A lift's mast drops onto its base and must stand firm without tools. At the bottom it is already located. Design the piece, fixed to the mast about 215 mm higher, that steadies it against the base's upright.

Datum is the mast's axis. The mast is 67 mm square. The upright is a 6 mm thick angle round the mast's +x/+y corner. Its outside faces lie 46 mm from the axis, a flat nose cuts its corner 52.5 mm from the axis, and its legs end 8 mm from the axis planes. It enters from below by about 25 mm as the mast comes down.

Just above sit the two arms of the winch: 4 mm plates standing square on the mast's faces, 23 to 27 mm behind the axis and reaching about 80 mm from it. They would gain from support. A sheet placed 300 mm off centre tips the mast with 200 Nm, in any direction. Yearly need: 3,000.

The upright has to be held against 200 Nm / 0.215 m = 930 N in every direction, yet drop in freely. A flat plate that closes an opening round the upright's tip, together with the mast's corner, does both and needs no bending.

I laser-cut it from 6 mm S355. The opening follows the angle's outside faces, its nose and the ends of its legs, with about 0.5 mm of play at each. If the mast leans one way, the rim bears on the angle's outside. If it leans the other way, the steps beside the leg ends bear. The rim is 12 mm wide along the faces.

The plate also runs back along both faces of the mast to 27 mm behind the axis, which gives it a long weld. From there an ear reaches out to 76 mm under each winch arm. It is 8 mm wide at its end, twice the arm's thickness, so there is room for a weld beside the arm.

The part in FreeCAD (millimetres):

```python
"""Pocket plate."""

from math import sqrt

import FreeCAD as App
import Part
from FreeCAD import Vector

PLAY = 0.25  # half the play round the upright's tip
HUB_FACE = 46
HUB_NOSE = 52.5
HUB_TIP = 8
HOUSING = 67
ARM_T = 4
ARM_ROOT = -27
CATCH_T, CATCH_RIM, CATCH_EAR = 6, 12, 76  # the pocket for the upright's tip; its ears brace the winch's arms
SQ2 = sqrt(2)
HALF = HOUSING / 2
HUB_CORNER = HUB_NOSE * SQ2 - HUB_FACE

face, corner, tip = HUB_FACE + 2 * PLAY, HUB_CORNER + PLAY, HUB_TIP - 2 * PLAY
rim = face + CATCH_RIM
side = [(face, corner), (face, tip), (HALF, tip), (HALF, ARM_ROOT), (CATCH_EAR, ARM_ROOT), (CATCH_EAR, ARM_ROOT + 2 * ARM_T), (rim, tip), (rim, HALF)]
outline = side + [(y, x) for x, y in side[::-1]]
wire = Part.makePolygon([Vector(x, y, 0) for x, y in outline + outline[:1]])
plate = Part.Face(wire).extrude(Vector(0, 0, CATCH_T))

result = plate
Part.show(result)
```
